The spray tank on our drone closes with an ordinary DIN 61 canister cap, and it must not weep when the machine tilts or is carried full. The liquid is any common crop chemical in water, some of them with solvents. Pressure is only the liquid's own, about 0.02 bar.

The tank's neck ends in a flat rim, 50.5 mm inside and 55.5 mm outside. The cap is 61 mm across inside with a flat inner face. When it has been done up by hand, that face stands 1.6 mm above the rim. The cap comes off at every filling, perhaps thirty times a day, and whatever seals it must stay in the cap when it is turned upside down on the grass. One per machine, so 3,000 a year and spares.

FKM is chosen for the chemicals: it stands solvents that swell common rubbers. The shape is a flat ring, so it is cut from 2 mm sheet with a steel-rule die and needs no mould.

With the cap tight there are 1.6 mm between cap and rim. The ring is squeezed by 0.4 mm, a fifth of its thickness, which seals against so little pressure and can still be done up by hand.

Outside it measures 61.4 mm, 0.4 mm more than the cap's bore, so it grips there and stays when the cap is off. The hole is 47 mm. The rubber thus reaches 1.75 mm inside the rim and covers it even if the ring sits a little off centre. Both faces are the same, so a worn ring can be turned over or replaced by hand.

The part in FreeCAD (millimetres):

```python
"""Lid seal."""

import FreeCAD as App
import Part
from FreeCAD import Vector

LID_BORE = 61
SEAL_D = LID_BORE + 0.4
SEAL_BORE = 47
SEAL_T = 2

seal = Part.makeCylinder(SEAL_D / 2, SEAL_T).cut(Part.makeCylinder(SEAL_BORE / 2, SEAL_T))

result = seal
Part.show(result)
```
